Nozzle mount and barrel of a hot air gun are pulled together by two of these, one on each side, so we need 6,000 a year. Its ends turn in 1.1 mm eyes in the cheeks of a lever 9 mm wide, whose pin has rivet heads 10.9 mm apart over their ends. Its other end hooks over an ear 4 mm wide, which holds that end's centre 44.2 mm ahead of the eyes and 0.2 mm further from the barrel. Play takes up 0.35 mm, the pieces scatter by about 0.5 mm each way, and the felt seal between mount and barrel settles by 0.16 mm; the loop must still pull after all that, at the barrel's heat.

A stiff loop can't do this. Two straight wires 44 mm long, stretched by 0.5 mm, would see 0.5/44 x 185,000 = 2,100 MPa, more than the wire can bear. So each side is a shallow bow of 48 mm radius, standing about 4.5 mm off the line of pull, which flattens to about 2.6 mm as it is drawn tight.

The wire is 0.8 mm stainless spring steel 301, bent on a wire former. The program draws the loop as bent, before it is fitted. The eyes are 43.0 mm from the nose, 1.2 mm less than the ear asks. A loop only 0.4 mm short would take up the play but could go slack, as play, scatter and settling take up to 0.35 + 0.5 + 0.16 = 1.01 mm. This one keeps 1.2 - 1.01 = 0.19 mm of stretch in the loosest gun. The other 0.8 mm comes from more bend in the bows, not from less wire, which would be drawn straight before it reached the ear. The tightest gun is a weak spot: it asks 1.2 - 0.35 + 0.5 = 1.35 mm of stretch, and the bows hold only about 1.2 mm. There the wire is drawn straight, pulls far harder and may stretch for good or bend the ear, so the latch must be tried on such a gun before we order. I estimate a pull of about 24 N, to be measured, as the scatter moves it a lot.

The sides are 11.6 mm apart inside, so they pass the rivet heads by 0.35 mm each. The nose narrows to 6.6 mm, which leaves 1.3 mm on each side of the ear. The ends turn in by 3.8 mm, through the cheeks.

CAD program (CadQuery, mm):

```python
"""Latch loop as bent, before it is fitted. x runs out from the barrel's axis and y forward along it; the eyes are at x 17.7, y 31.5."""

import math
import cadquery as cq

THIN = 0.6
BARREL_D = 32
BARREL_R = BARREL_D / 2
EAR_Y = 74.5
EAR_HOOK = 15
EYE = (BARREL_R + 1.7, 31.5)
LOOP_SHORT = 1.2  # the free loop is this much too short for its ear, which takes up play, scatter and settling
# The bows hold the wire that the ear draws out: a shorter loop needs deeper bows, not less wire
WIRE_D, WIRE_R, LOOP_W, LOOP_NOSE_W, LOOP_END, LOOP_BOW, BOW_R = 0.8, 2, 12.4, 7.4, 3.8, (BARREL_R + 9, 55), 48
RIM_R = BARREL_R + 0.2 + THIN / 2
EAR_ROOT = EAR_Y + 2.5 * THIN * math.tan(math.radians(45 + EAR_HOOK / 2))
HOOK = (RIM_R + 2.5 * THIN - 0.1, EAR_ROOT - 2 * THIN + WIRE_D / 2 - LOOP_SHORT)
HALF_LOOP = [(*EYE, LOOP_W / 2 - LOOP_END), (*EYE, LOOP_W / 2), (*LOOP_BOW, LOOP_W / 2), (*HOOK, LOOP_NOSE_W / 2)]
LOOP, LOOP_RADII = HALF_LOOP + [(x, y, -z) for x, y, z in HALF_LOOP[::-1]], 2 * [WIRE_R, BOW_R, WIRE_R]
points = [cq.Vector(*p) for p in LOOP]
radius = LOOP_RADII
d = WIRE_D

# straight runs joined by a tangent arc at each corner
edges = []
start = points[0]
for before, corner, after, r in zip(points, points[1:], points[2:], radius):
    u = (before - corner).normalized()
    v = (after - corner).normalized()
    half = u.getAngle(v) / 2
    setback = r / math.tan(half)
    arc_start = corner + u * setback
    arc_mid = corner + (u + v).normalized() * (r / math.sin(half) - r)
    arc_end = corner + v * setback
    edges.append(cq.Edge.makeLine(start, arc_start))
    edges.append(cq.Edge.makeThreePointArc(arc_start, arc_mid, arc_end))
    start = arc_end
edges.append(cq.Edge.makeLine(start, points[-1]))
path = cq.Wire.assembleEdges(edges)

result = cq.Workplane("XY", origin=LOOP[0]).circle(d / 2).sweep(path)
```
